Please design the foot for a countertop fruit basket made of welded steel wire. Four are used, one under each corner of the floor frame, so 120,000 a year.

The frame is 4 mm round wire, bent at the corner to a centre-line radius of 6 mm. A mesh floor hangs 1 mm below the underside of that wire and sags a little under fruit. At each corner the mesh is trimmed back to 3.6 mm inward of the wire's centre, so that the foot can touch the wire itself. Air has to pass beneath it, so the unloaded mesh needs at least 10 mm above the counter, plus something for the sag.

The full basket weighs about 116 N and may be set down on two feet first, which puts 58 N on each. It gets pushed about on the worktop and wiped with a wet cloth. The frame is bare steel when the foot goes on; the whole basket is cleaned and finished afterwards.

The foot needs height, a smooth underside and an easy weld. A solid 14 mm ball gives all three. It lifts the wire 14 mm and the mesh 13 mm, which leaves 3 mm for sag above the 10 mm asked.

A ball has no right way up, so the welder drops it into the jig without turning it. It has no edge to catch on the worktop and no hollow to hold water or cleaning fluid before coating. A load of 58 N is trivial for solid steel.

At 120,000 a year, cold heading suits it: a slug of soft wire is upset between two hemispherical dies, then tumbled smooth. The steel is C10C, low in carbon, so it heads easily and welds to the frame without hardening. A hardened bearing ball would risk a brittle weld.

The model, in OpenSCAD:

```openscad
// Ball foot.

$fn = 96;

ball_d = 14;  // solid

sphere(d = ball_d);
```
